The upright column of a loader is an open steel tube. Its top must be closed against dust, and the column is craned into place by it.

Datum: the tube's middle.

- Tube: 180 mm in x, 260 mm in y, 8 mm wall, 16 mm outside corner radius, mild steel.
- Two M12 eye bolts to DIN 580, with threads 20 mm long, at (-40, 10) and (25, -75). Their 30 mm collars need a flat seat.
- Lifted mass: under 200 kg. Either eye may have to take all of it for a moment.
- A slide is lowered over the column's front from above, so nothing may stand out past the tube's outline.
- The space inside the tube's top is free.
- Quantity: 120 a year.

This is a flat lid that also has to hold two threads. S235 plate matches the tube and welds to it. Laser cutting gives the outline: 180 × 260 mm with 16 mm corners, flush with the tube. The weld has to be flush too: a bead on a square edge would stand out past the outline, and grinding it off would take away most of the weld that carries the column. So the lid's lower edge has a 5 mm × 45° chamfer all round, which leaves 3 mm of the tube's 8 mm wall as a seat. The weld fills the chamfer and is ground flush, so the slide passes freely.

The thread sets the thickness. At 12 mm the plate gives an M12 eye one diameter of engagement. If one eye carries the full 2 kN, the shear in the thread is about 2,000/(π·12·12/2) = 9 MPa.

The eye bolts' threads are 20 mm long, so they come through by 8 mm into the empty tube. The holes are tapped right through, and the plate's plain top is the seat for the collars. Apart from the two holes the lid is closed, and the eyes fill those.

CAD program (FreeCAD, mm):

```python
"""Column cap."""

import FreeCAD as App
import Part
from FreeCAD import Vector

COL_X = 180
COL_Y = 260
COL_WALL = 8
CAP_T = 12
WELD_GROOVE = 5
EYES = [(-40, 10), (25, -75)]

cap = Part.makeBox(COL_X, COL_Y, CAP_T, Vector(-COL_X / 2, -COL_Y / 2, 0))
upright = [e for e in cap.Edges if abs(e.CenterOfMass.z - CAP_T / 2) < 1e-4]
cap = cap.makeFillet(2 * COL_WALL, upright)

bottom = [e for e in cap.Edges if abs(e.CenterOfMass.z) < 1e-4]
cap = cap.makeChamfer(WELD_GROOVE, bottom)  # the weld to the tube fills it and is ground flush

holes = [Part.makeCylinder(12 / 2, CAP_T + 2, Vector(x, y, -1)) for x, y in EYES]
result = cap.cut(holes)
Part.show(result)
```
